The outside skin of a hinged door leaf for an air shower, bonded over a light core and closed behind by a second skin. The frame opening is 790 x 1883 mm and the leaf needs 5 mm of gap all round; it is 50 mm thick.

Positions are from the leaf's lower corner on the lock side. A window of 406 x 1074 with R40 corners is centred 390 across, its lower edge 605 up. An outside handle bolts through with two M6 screws, 68 across, 722.5 and 937.5 up, and may be pulled with 400 N. Three hinges screw into the other edge, each with three M4 screws about heights of 188, 1387 and 1733: two 12 mm behind the face and 14 above and below, one 26 behind. A 10 mm magnet plug snaps into the top edge, 60 across, at mid-thickness. Hands and alcohol touch it daily; 400 a year.

The outer skin should wrap the whole edge of the leaf, so that the joint between the two skins lies on the chamber side and the hinge screws find metal. I make it a tray of 780 x 1873 mm with sides the full 50 mm deep.

The core holds the two skins apart, which makes the leaf stiff, so the skin can be thin: 0.76 mm brushed stainless steel 304. The blank, less its window, is about 1.3 m², and weighs 1.3 x 0.76 x 7.9 = 7.8 kg. At 1.21 mm it would be 12.4 kg, all of it hanging on the hinges.

Window and holes are laser-cut in the flat, then the sides are folded on a long brake with an inner radius of 2.5 mm. The corners are notched for the bends, and beyond them the sides run on until only about 0.3 mm is open. The notches themselves can't be folded shut: each leaves a hole 2.5 + 0.76 = 3.3 mm square at a corner of the face, through which dirt and alcohol would reach the core. I therefore have all four notches, and the slits beyond them, filled with polyurethane sealant and struck flush once the leaf is bonded. The holes are 6.6 mm for the handle, 4.5 mm for the nine hinge screws, and 10 mm for the plug. Sheet this thin holds no thread, so tapped plates go behind it at the hinges.

The part in build123d (millimetres):

```python
"""Entry outer pan. The origin is the middle of its outer face; x points to the hinges, y down and z into the leaf.

The lower corner on the lock side is at (-390, 936.5, 0).
"""

from math import acos, sin, tan
from build123d import *

THIN = 0.76
HINGE_T = 3.42
PAN_T = THIN
LONG_R = 2.5  # inner radius of the pieces that are folded on the long brake
CORNER_GAP = 0.2
CLEAR = {3: 3.4, 4: 4.5, 5: 5.5, 6: 6.6, 8: 9}  # ISO 273 clearance holes
WIDTH, DEPTH, HEIGHT = 1290, 1000, 2100
BASE_H, COLUMN_W, HEADER_H, FRAME_FACE = 40, 218, 145, 32
X_OUT, Y_END = WIDTH / 2, DEPTH / 2
X_BOX = X_OUT - COLUMN_W
X_JAMB = X_BOX - FRAME_FACE
Z_FRAME = HEIGHT - HEADER_H
Z_HEAD = Z_FRAME - FRAME_FACE
DOOR_GAP, SILL_GAP = 5, 5
LEAF_W, LEAF_H = 2 * (X_JAMB - DOOR_GAP), Z_HEAD - DOOR_GAP - BASE_H - SILL_GAP
Z_LEAF = BASE_H + SILL_GAP + LEAF_H / 2
LEAF_T = 50
Y_LEAF = -Y_END + LEAF_T
WINDOW_W = 406
WINDOW_H = 1074
WINDOW_R = 40
Z_WINDOW = 1187
HINGE_ZS = (207, 1406, 1752)
HINGE_L = 100
HINGE_OUT = 13
HINGE_COLLAR = 2
HINGE_HOLES = ((25, -14), (25, 14), (39, 0))
HINGE_HALF = HINGE_L / 2 - HINGE_COLLAR
HINGE_X, HINGE_Y = X_JAMB - DOOR_GAP / 2, -Y_END - HINGE_OUT
HANDLE_X = -322
Z_HANDLE = 875
HANDLE_CENTRES = 215
REED_X = -330
REED_D = 10
X, Y, Z = Vector(1, 0, 0), Vector(0, 1, 0), Vector(0, 0, 1)
STANDING = (Align.CENTER, Align.CENTER, Align.MIN)


def on(x, y, z, axis=Z, across=None):
    """A place whose own z runs along axis, and its own x along across."""
    return Location(Plane((x, y, z), x_dir=across or (Y if axis.X else X), z_dir=axis))


def within(home, places):
    return [home * p for p in places]


OUTER_PAN = on(0, -Y_END, Z_LEAF, Y)
WINDOW_FACES = [on(0, -Y_END, Z_WINDOW, Y), on(0, Y_LEAF, Z_WINDOW, -Y, -X)]
FRAME_FLAPS, LEAF_FLAPS = ([on(HINGE_X, HINGE_Y, z - s * (HINGE_COLLAR + HINGE_HALF / 2), Y, X * s) for z in HINGE_ZS] for s in (1, -1))
FLAP_SCREWS = [on(DOOR_GAP / 2 - HINGE_T, along, reach, -X) for reach, along in HINGE_HOLES]
FRAME_FLAP_SCREWS, LEAF_FLAP_SCREWS = ([f * s for f in flaps for s in FLAP_SCREWS] for flaps in (FRAME_FLAPS, LEAF_FLAPS))
HANDLES = [on(HANDLE_X, -Y_END, Z_HANDLE, -Y), on(HANDLE_X, Y_LEAF, Z_HANDLE, Y)]
OUTER_ROSES, INNER_ROSES = ([h * Pos(0, s * HANDLE_CENTRES / 2) for s in (-1, 1)] for h in HANDLES)
REED_MAGNET = on(REED_X, -Y_END + LEAF_T / 2, Z_HEAD - DOOR_GAP)


def outline(*points):
    """A closed sketch through points (u, v); (u, v, r) rounds that corner."""
    spots, ends, edges = [Vector(*p[:2]) for p in points], [], []
    for k, (spot, point) in enumerate(zip(spots, points)):
        if len(point) == 2:
            ends.append((spot, spot))
            continue
        back, ahead = ((spots[i % len(spots)] - spot).normalized() for i in (k - 1, k + 1))
        half = acos(back.dot(ahead)) / 2
        reach, bulge = point[2] / tan(half), point[2] / sin(half) - point[2]
        ends.append((spot + back * reach, spot + ahead * reach))
        edges.append(Edge.make_three_point_arc(ends[-1][0], spot + (back + ahead).normalized() * bulge, ends[-1][1]))
    edges += [Edge.make_line(a[1], b[0]) for a, b in zip(ends, ends[1:] + ends[:1]) if (a[1] - b[0]).length > 1e-6]
    face = Face(Wire(edges))
    return face if face.normal_at().Z > 0 else -face


def folded(t, *points, radius=None):
    """The section of sheet t that lies to the left of the line through points; a bend's inner radius is its point's third number, radius, or t."""
    spots = [Vector(*p[:2]) for p in points]
    ways = [(b - a).normalized() for a, b in zip(spots, spots[1:])]
    near, far = [], []
    for k, (spot, point) in enumerate(zip(spots, points)):
        before, after = ways[max(k - 1, 0)], ways[min(k, len(ways) - 1)]
        other = spot + Z.cross(before + after) * (t / (1 + before.dot(after)))
        r = point[2] if len(point) > 2 else radius or t
        radii = ((), ()) if k in (0, len(ways)) else ((r + t,), (r,)) if before.cross(after).Z > 0 else ((r,), (r + t,))
        near.append((spot.X, spot.Y, *radii[0]))
        far.append((other.X, other.Y, *radii[1]))
    return outline(*near, *far[::-1])


def channel(t, width, height, radius=None):
    return folded(t, (-width / 2, height), (-width / 2, 0), (width / 2, 0), (width / 2, height), radius=radius)


def fold_tray(t, length, width, height, radius=None):
    """A blank with its four edges folded up and its corners notched."""
    bend = t + (radius or t)
    extrude(Plane.XZ * channel(t, length, height, radius), width / 2 - bend, both=True)
    extrude(Plane.YZ * channel(t, width, height, radius), length / 2 - bend, both=True)


def close_corners(t, length, width, height, radius=None):
    """Widens a tray's flanges beyond their bends until they all but meet."""
    bend, short = t + (radius or t), 2 * (t + CORNER_GAP)
    with Locations((0, 0, bend)):
        with GridLocations(length - t, 0, 2, 1):
            Box(t, width - short, height - bend, align=STANDING)
        with GridLocations(0, width - t, 1, 2):
            Box(length - short, t, height - bend, align=STANDING)


def pierce(d, places, home=Pos(), reach=8):
    """Holes along the axes of places; home is where the piece stands among them."""
    with Locations(*within(home.inverse(), places)):
        Cylinder(d / 2, 2 * reach, mode=Mode.SUBTRACT)


def cut_out(width, height, radius, place, home=Pos(), reach=8):
    """A window with round corners."""
    shape = outline(*((x * width / 2, y * height / 2, radius) for x, y in ((-1, -1), (1, -1), (1, 1), (-1, 1))))
    extrude(home.inverse() * place * shape, reach, both=True, mode=Mode.SUBTRACT)


with BuildPart() as pan:
    fold_tray(PAN_T, LEAF_W, LEAF_H, LEAF_T, LONG_R)
    close_corners(PAN_T, LEAF_W, LEAF_H, LEAF_T, LONG_R)
    # Once the leaf is bonded, the four corner notches and the slits beyond them are filled flush with polyurethane sealant
    cut_out(WINDOW_W, WINDOW_H, WINDOW_R, WINDOW_FACES[0], OUTER_PAN)
    pierce(CLEAR[6], OUTER_ROSES, OUTER_PAN)
    pierce(CLEAR[4], LEAF_FLAP_SCREWS, OUTER_PAN)
    pierce(REED_D, [REED_MAGNET], OUTER_PAN)

result = pan.part
```
